- Carries a toy robot's arm, rocks it 21° each way in the dance, and lets a child click it round in steps of 36°.
- Distances run outward from the robot's middle, along the hub's axis.
- Drive: an upright rod with an open notch, 3.04 mm wide, from 17.4 to 20.1, at 9.5 mm from the axis.
- Torso, in two halves that close round the hub: a rib at 23.2 to 24.6 with an 8.16 mm bore, and the wall at 37.8 to 39.6 with an 11.2 mm bore.
- Arm, also in two halves: wall at 39.9 to 41.7, bore 11.16 mm; two 1.8 mm ribs from 49.0 and 55.8, bores 9.66 mm.
- In the arm, a flat steel leaf 5 mm wide, centred at 46.2, rests 5.15 mm from the axis and gives 21 N/mm.
- Worst load: 70 N outward, 54 mm off the axis. The arm must stay on.
- 400,000 a year, half for each side.

One acetal moulding does the lever, shaft, detent and retention. It slides on the shells and the steel leaf without grease.

A ten-sided cam gives the 36° steps. At 11 mm across flats it lifts the leaf by 0.35 mm, which is 7 N at rest without play. Its corners lift the leaf by another 0.28 mm, and that makes the click.

Two collars, 14.6 mm across, keep the arm on: one lies 0.2 mm inside the torso's wall, the other 0.2 mm inside the arm's. Both shells close round them, so no screw is needed in the hub.

The 70 N pull bends it with 3,750 N·mm at the torso's wall. About half of that is left where the shaft drops to 8 mm: 0.51·3,750/49 = 39 MPa, against more than 60 for acetal. The 11 mm journal carries the full moment at 31 MPa.

A tapered core from the outer end evens the walls, formed by a slide; the tool parts through the axis. The lever is symmetrical about that plane, so one shape serves both shoulders.

CAD program (FreeCAD, mm):

```python
"""Shoulder hub. Along x from the robot's middle: crank pin, lever, a shaft with a collar inside the torso and one inside the arm, and the ten-sided cam on which the arm clicks."""

import math

import FreeCAD as App
import Part
from FreeCAD import Vector

WALL = 1.8
PLAY = 0.2
SHOULDER_X = 39.6
HUB_D, JOURNAL_D, STUB_D, HUB_COLLAR_D, HUB_COLLAR_T = 8, 11, 9.5, 14.6, 1.5
HUB_ROOT_R, HUB_LEVER, HUB_PIN = 5, 9.5, 3
HUB_X = (20.6, 23, 58)
HUB_CONE_X = (31.5, 34.3)
CAM_X, CAM_AF, CAM_SIDES = (43.4, 48.9), 11, 10
ROD_X = 16.5


def spindle(*profile):
    """A body of revolution about x, from its (x, radius) corners."""
    corners = [(profile[0][0], 0), *profile, (profile[-1][0], 0), (profile[0][0], 0)]
    face = Part.Face(Part.makePolygon([Vector(x, 0, -radius) for x, radius in corners]))
    return face.revolve(Vector(0, 0, 0), Vector(1, 0, 0), 360)


(lever0, lever1, end), (cone0, cone1), (cam0, cam1) = HUB_X, HUB_CONE_X, CAM_X
r, journal, collar_r, stub, tip = HUB_D / 2, JOURNAL_D / 2, HUB_COLLAR_D / 2, STUB_D / 2, HUB_PIN / 2 + 0.5
inner, outer = SHOULDER_X - WALL - PLAY, cam0 - HUB_COLLAR_T

shaft = spindle((lever0, r), (cone0, r), (cone1, journal), (inner - HUB_COLLAR_T - 0.4, journal), (inner - HUB_COLLAR_T, collar_r), (inner - 0.1, collar_r), (inner, journal),
                (outer, journal), (outer + 0.1, collar_r), (cam0 - 0.1, collar_r), (cam0, journal - 0.1), (cam0 + 1, stub), (end - 0.5, stub), (end, stub - 0.5))

outline = Part.makePolygon([Vector(lever0, y, z) for y, z in (
    (0, HUB_ROOT_R), (-HUB_LEVER, tip), (0.2 - HUB_LEVER - tip, 1), (-HUB_LEVER - tip, 0), (0.2 - HUB_LEVER - tip, -1), (-HUB_LEVER, -tip), (0, -HUB_ROOT_R))])
root = Part.Arc(Vector(lever0, 0, -HUB_ROOT_R), Vector(lever0, HUB_ROOT_R, 0), Vector(lever0, 0, HUB_ROOT_R)).toShape()
lever = Part.Face(Part.Wire(outline.Edges + [root])).extrude(Vector(lever1 - lever0, 0, 0))

pin = spindle((ROD_X + 1.4, HUB_PIN / 2 - 0.3), (ROD_X + 1.7, HUB_PIN / 2), (lever0 + 1, HUB_PIN / 2)).translated(Vector(0, -HUB_LEVER, 0))

cam_r = CAM_AF / 2 / math.cos(math.pi / CAM_SIDES)
corners = [Vector(cam0 - 0.3, cam_r * math.cos(2 * math.pi * i / CAM_SIDES), cam_r * math.sin(2 * math.pi * i / CAM_SIDES)) for i in range(CAM_SIDES)]
cam = Part.Face(Part.makePolygon(corners + corners[:1])).extrude(Vector(cam1 - cam0 + 0.3, 0, 0))

hub = shaft.multiFuse([lever, pin, cam]).removeSplitter()
result = hub.cut(spindle((lever1, 1.4), (cone0, 1.5), (cone1 + 1, 2.7), (end, 2.95)))  # cored from the end
Part.show(result)
```
